Only a tool may open this cover, which closes the AAA bay in a toy robot's head; its screw must stay with it.

Datum: middle of the head, body's middle plane (Y, rearward), head's underside (Z). The cell, up to 10.5 mm thick, lies crosswise at Y19.3, Z6.25. The bay's walls end at Z11.8; lips at its ends leave 48.0 mm between them there. The bay is open in front. The leaning back wall, from Y31.3 to Y32.6 at Z11.5, has two windows 5.4 mm wide, 17 mm each side of the middle, bottom edge Z9.1, top edge Z11.6. An M2 insert stands at Y8.8, its top at Z10.8. The M2 x 6 screw is kept by a nylon washer, 4.5 x 0.5 mm, under the cover.

The closed panel tray passes at Z15.0 over the screw, and at Z13.7 near the rear corners. In a fall the cell may hit the cover with about 11 N. 100,000 a year.

One screw is quickest for the user, so the other side hooks in. Two toes, 5 mm wide, pass through the windows in the back wall. The cover tilts in, swings down and is held at three points when the cell strikes it.

It is an ABS moulding with a 1.1 mm plate, whose top at Z12.9 stays under the tray. A lug at the front is 1.6 mm thick and has a 2.2 mm hole. Its underside lies at Z11.3, which leaves exactly the washer's 0.5 mm above the insert. The washer grips the thread below the lug, so the loosened screw stays on the cover.

The bay's front is open, so a skirt there reaches 4 mm down and shuts the cell in. A shallower one, 1.6 mm deep, runs along the back. Both are 47.4 mm long and so centre the cover between the lips with 0.3 mm of play at each end.

The model, in build123d:

```python
"""Cell cover. x and y are the brief's; z = 0 is the plate's underside, at the brief's Z11.8. Two toes hook into the head's back, and a captive screw holds the front."""

import math
from build123d import *

WALL = 1.2
THIN = 1.1  # flat skins and webs
DRAFT = 1
RIB_DRAFT = 0.5  # deep ribs, bores and cores
LEAD = 0.3  # height of the toes' blunt tips
PLAY = 0.2  # from the toes' tips to the wall's outer face; also taken off SCREW_HOLE
SCREW_HOLE = 2.4
HEAD_TOP = 19.3
NAPE_Y = 26
HEAD_BACK = 37
LEAN = (HEAD_BACK - NAPE_Y) / HEAD_TOP
CELL_ROOM = 10.7
CELL_Y = 19.3
BAY_HALF = 25
BAY_TOP = 11.8
COVER_SCREW, COVER_LUG_T, COVER_SKIRT = (0, 8.8), 1.6, 4
INSERT_BOSS = 6.2
COVER_TOE_X, COVER_TOE_W, COVER_TOE_TOP = 17, 5, 11.5
SUB = Mode.SUBTRACT


def level(z):
    return Plane.XY.offset(z)


def outline(*points, mode=Mode.ADD):
    Polygon(*points, align=None, mode=mode)


def between(x0, x1, y0, y1, mode=Mode.ADD):
    with Locations(((x0 + x1) / 2, (y0 + y1) / 2)):
        Rectangle(abs(x1 - x0), abs(y1 - y0), mode=mode)


def circles(spots, d, mode=Mode.ADD):
    with Locations(*spots):
        Circle(d / 2, mode=mode)


def drafted(amount, angle=DRAFT, mode=Mode.ADD):
    """Extrudes the last level sketch up or down, narrowing by the draft."""
    solids = []
    for prism in extrude(amount=amount, mode=Mode.PRIVATE).solids():
        start = prism.vertices().sort_by(Axis.Z)[0 if amount > 0 else -1].Z
        sides = [face for face in prism.faces() if abs(face.normal_at().Z) < 0.5]
        solids.append(prism.draft(sides, Plane((0, 0, start), z_dir=(0, 0, amount)), angle))
    add(Compound(solids), mode=mode)


def nape(z, inset=0):
    """The leaning back of the head at height z, or a face that far inside it."""
    return (NAPE_Y + LEAN * z - inset * math.hypot(1, LEAN), z)


TOE_WINDOW_Y = nape(COVER_TOE_TOP, THIN)[0]

front, back, inner = CELL_Y - CELL_ROOM / 2 - WALL, CELL_Y + CELL_ROOM / 2 + WALL, BAY_HALF - 1.3
toe, tip = COVER_TOE_TOP - BAY_TOP, nape(COVER_TOE_TOP)[0] - PLAY
with BuildPart() as lid:
    with BuildSketch():
        between(-BAY_HALF - WALL, BAY_HALF + WALL, front, back)
        fillet(vertices(), 1)
    extrude(amount=THIN)
    for y0, y1, depth in ((front, front + WALL, COVER_SKIRT), (back - WALL, back, 1.6)):  # a skirt shuts the cell in; both set the cover between the lips
        with BuildSketch():
            between(-inner, inner, y0, y1)
        drafted(-depth, RIB_DRAFT)
    with BuildSketch(level(THIN)):
        circles([COVER_SCREW], INSERT_BOSS)
        outline((-2.7, COVER_SCREW[1] - 1.5), (2.7, COVER_SCREW[1] - 1.5), (6, front + 1), (-6, front + 1))
        circles([COVER_SCREW], SCREW_HOLE - PLAY, SUB)
    extrude(amount=-COVER_LUG_T)
    for side in (-1, 1):
        with BuildSketch(Plane.YZ.offset(side * COVER_TOE_X)):
            outline((back - 1, -1.6), (tip - 0.9, -1.6), (tip, toe - LEAD), (tip, toe), (TOE_WINDOW_Y - 0.4, toe), (back + 1.5, THIN), (back - 1, THIN))
        extrude(amount=COVER_TOE_W / 2, both=True)

result = lid.part
```
